- Function: joins a landing leg to the underside of a drone's arm.
- Datum: arm axis at the leg's centre line. x along the arm, z up.
- Arm: carbon tube, 20 outside and 18 inside, with two 4.1 holes in its underside at x = ±10.
- Above: a cap with four M2.5 screws at x = ±10, y = ±13.5.
- Below: the leg's shoulder at z = −24. From it rises an octagonal spigot, 12.5 across flats and 8 high, threaded M4 from the top.
- The same clamp must hold a leg in line with the arm or at 45° to it.
- Load: 37 N up at the foot's tip, 81 out from the leg's centre line. At 45° this twists the clamp round the tube with 2.1 N m.
- Outdoors, rain, 45 °C.
- 400 a year.

Twist decides this part. Nylon relaxes, so clamp friction can't be trusted with 2.1 N m. Two 4 mm steel pins stand in the clamp and enter the tube's holes. At about 9.5 mm from the axis each takes 111 N, or 28 MPa on the 1 mm tube wall.

The body is sintered PA12, 28 mm long and 34 mm wide. It is built with the tube seat upright, which keeps the seat round.

An octagonal pocket, 12.8 mm across flats, takes the spigot straight or turned by 45°. The leg's M4 screw goes in from the tube side before the tube is laid in. Its head sinks into an 8.4 mm bore on a 3 mm web, below the tube. A cone under the block carries the load from the shoulder out into the body. Four 3.5 mm holes take inserts for the cap's screws.

CAD program (OpenSCAD, mm):

```openscad
// Leg clamp.

$fn = 96;

ARM_Z = 135;
TUBE_D = 20;
KEY_PLAY = 0.05;
PRINT_PLAY = 0.3;
CLAMP_W = 34;
CLAMP_GAP = 1;
BOLT_Y = 13.5;
LEG_SHOULDER = 111;
SPIGOT_AF = 12.5;
SPIGOT_H = 8;
LEG_CLAMP_L = 28;
CAP_SCREW_IN = 4;
// two pins in holes of the tube keep a leg from swinging
LEG_PIN_D = 4;
LEG_PIN_X = 10;
LEG_PIN_Z = -17.5;

mouth = LEG_SHOULDER - ARM_Z;
depth = 17.5;
chamfer = 1;
eps = 0.01;

// Box below z = 0, chamfered around its bottom face
module block(l, w, h, c) {
    hull() {
        translate([-l / 2, -w / 2, -h + c])
            cube([l, w, h - c]);
        translate([-l / 2 + c, -w / 2 + c, -h])
            cube([l - 2 * c, w - 2 * c, h]);
    }
}

// Hole from z = 0 down
module hole(r, h) {
    translate([0, 0, -h])
        cylinder(r = r, h = h);
}

module cap_screws(length) {
    for (x = [-1, 1], y = [-1, 1])
        translate([x * (length / 2 - CAP_SCREW_IN), y * BOLT_Y, 0])
            children();
}

module spigot_socket() {
    translate([0, 0, mouth - eps])
        rotate([0, 0, 22.5])
            cylinder(r = (SPIGOT_AF + PRINT_PLAY) / 2 / cos(22.5), h = SPIGOT_H + eps, $fn = 8);
}

difference() {
    union() {
        translate([0, 0, -CLAMP_GAP / 2])
            block(LEG_CLAMP_L, CLAMP_W, depth, chamfer);
        translate([0, 0, mouth])
            cylinder(r1 = 10.8, r2 = 12.8, h = -mouth - depth - CLAMP_GAP / 2);
    }
    spigot_socket();
    rotate([0, 90, 0])
        cylinder(d = TUBE_D, h = LEG_CLAMP_L + 2 * eps, center = true);
    hole(2.25, -mouth);
    hole(4.2, -mouth - SPIGOT_H - 3);
    cap_screws(LEG_CLAMP_L)
        hole(1.75, 7.5);
    for (x = [-LEG_PIN_X, LEG_PIN_X])
        translate([x, 0, 0])
            hole(LEG_PIN_D / 2 + KEY_PLAY, -LEG_PIN_Z);
}
```
